- Middle housing of a small servo motor with its controller board above the stator. It holds the stator against 0.43 N m and sheds its heat.
- Datum: shaft axis and front end. Angles run counterclockwise from the right, seen from the rear.
- End covers stand 50.8 mm apart, with round spigots of 37.98 mm, 1.5 long in front and 2.5 behind. Four M3 screws on a 31 square run from cover to cover.
- Stator: 37.96 across, from 1.5 to 39.5, entering from the rear up to the front spigot and glued into the bore. Its full-length key is 2 wide and 0.8 high, at 250°.
- Board: 36.6 x 1.6, top face 26.0 above the axis, slid in from the rear. Parts hang 3 below it within a width of 33; connectors above stay within 29. An insulating sheet, 33 wide and 0.25 thick, is glued to the floor under the board.
- Flat cover: 30.7 wide, 1 thick, laid in from above with its top at 37.4.
- The rear neighbour's outside is 42 wide, from 21 below to 37.4 above the axis, with R5 corners; run flush.
- 600 a year, indoors.

Everything this housing holds runs lengthwise: stator key, screws, board and cover. One constant section can serve them all, so it is an extrusion in aluminium 6063-T6, which also conducts the heat. A year's need is only about 30 m of profile.

Only the places that need accuracy are machined. The ends are faced to 50.8, and the bore is cut to 38.0 for both spigots and the stator, with 0.3 lead-ins.

- The keyway is 2.2 wide and 1.0 deep.
- The screw holes are 3.4 and leave 1.2 of metal to the bore.
- The board slots are 37 apart and 1.95 high, so the board slides with 0.35 of play in height.
- The floor under the board lies at 20.6. That leaves 1.6 over the bore and 3.8 under the board.
- Ledges 0.6 wide carry the cover in a 31 mm recess.

Four shallow grooves run along each side.

The model, in CadQuery:

```python
"""Motor body."""

import cadquery as cq

WIDTH, HEIGHT, CORNER_R = 42, 58.4, 5
AXIS_Z = WIDTH / 2
TOP = HEIGHT - AXIS_Z                           # top face, above the shaft
MIDDLE = HEIGHT / 2 - AXIS_Z                    # middle of the tall section, above the shaft
BOLT_SQUARE = 31
LEAD = 0.3                                      # lead-in chamfer
M2 = 2
M25 = 2.5
M3 = 3
CLEAR = {M2: 2.4, M25: 2.9, M3: 3.4}
BODY_L, BODY_WALL, BORE_D = 50.8, 2, 38
GROOVE_AT, GROOVE_W, GROOVE_DEPTH = (8.2, 12.3), 2, 1.2
PLATE_W = 31
PLATE_T = 1
LEDGE_W, RAIL_GAP, RAIL_H, SLOT_W, SLOT_PLAY, CHANNEL_FLOOR = 29.8, 34, 1.6, 37, 0.35, 20.6
STACK_KEY_W, STACK_KEY_H, STACK_KEY_ANGLE, STACK_KEY_PLAY = 2, 0.8, 250, 0.2     # the key stands behind a tooth and sets the stator's angle to the sensors that read the rotor's position
BOARD_T = 1.6
CONTROL_Z = 45.4
CONTROL_TOP = CONTROL_Z + BOARD_T


def turned(points):
    """A round piece, from the (diameter, z) corners of its half section."""
    return (
        cq.Workplane("XZ")
        .polyline([(d / 2, z) for d, z in points])
        .close()
        .revolve(360, (0, 0, 0), (0, 1, 0))
    )


def rounded_bar(width, height, radius):
    """A bar as long as the body, with rounded corners."""
    return cq.Workplane("XY").rect(width, height).extrude(BODY_L).edges("|Z").fillet(radius)


def bar_from(bottom, width, height):
    """A square-cornered bar as long as the body, standing on the given height above the shaft."""
    return (
        cq.Workplane("XY")
        .box(width, height, BODY_L, centered=(True, False, False))
        .translate((0, bottom, 0))
    )


def tall_outline(inset=0, radius=CORNER_R):
    return rounded_bar(WIDTH - 2 * inset, HEIGHT - 2 * inset, radius).translate((0, MIDDLE, 0))


def stack_key(play=0):
    """The key on the stator's back, and with play the way for it in the body"""
    return (
        rounded_bar(3 * STACK_KEY_H + 2 * play, STACK_KEY_W + play, 0.4)
        .translate((BORE_D / 2 - STACK_KEY_H / 2, 0, 0))
        .rotate((0, 0, 0), (0, 0, 1), STACK_KEY_ANGLE)
    )


def body_extrusion():
    """The extrusion: a square with a keyway, and two tall walls with slots for the control board and ledges for the top plate."""
    floor, slot_top = CHANNEL_FLOOR, CONTROL_TOP - AXIS_Z
    room = (
        tall_outline(BODY_WALL, CORNER_R - BODY_WALL)
        .intersect(bar_from(slot_top + RAIL_H, WIDTH, HEIGHT))
        .union(bar_from(floor, RAIL_GAP, slot_top + RAIL_H - floor))
        .union(bar_from(floor, LEDGE_W, HEIGHT))
        .union(bar_from(slot_top - BOARD_T - SLOT_PLAY, SLOT_W, BOARD_T + SLOT_PLAY))
        .union(bar_from(TOP - PLATE_T, PLATE_W, HEIGHT))
    )
    bolts = (
        cq.Workplane("XY")
        .rect(BOLT_SQUARE, BOLT_SQUARE, forConstruction=True)
        .vertices()
        .circle(CLEAR[M3] / 2)
        .extrude(BODY_L)
    )
    extrusion = tall_outline().cut(room).cut(stack_key(STACK_KEY_PLAY)).cut(bolts)
    groove = rounded_bar(2 * GROOVE_DEPTH, GROOVE_W, 0.4)
    for x, y in [(a * WIDTH / 2, b * v) for a in (-1, 1) for b in (-1, 1) for v in GROOVE_AT]:
        extrusion = extrusion.cut(groove.translate((x, y, 0)))
    return extrusion


bore = turned([(0, 0), (BORE_D + 2 * LEAD, 0), (BORE_D, LEAD), (BORE_D, BODY_L - LEAD), (BORE_D + 2 * LEAD, BODY_L), (0, BODY_L)])

result = body_extrusion().cut(bore)
```
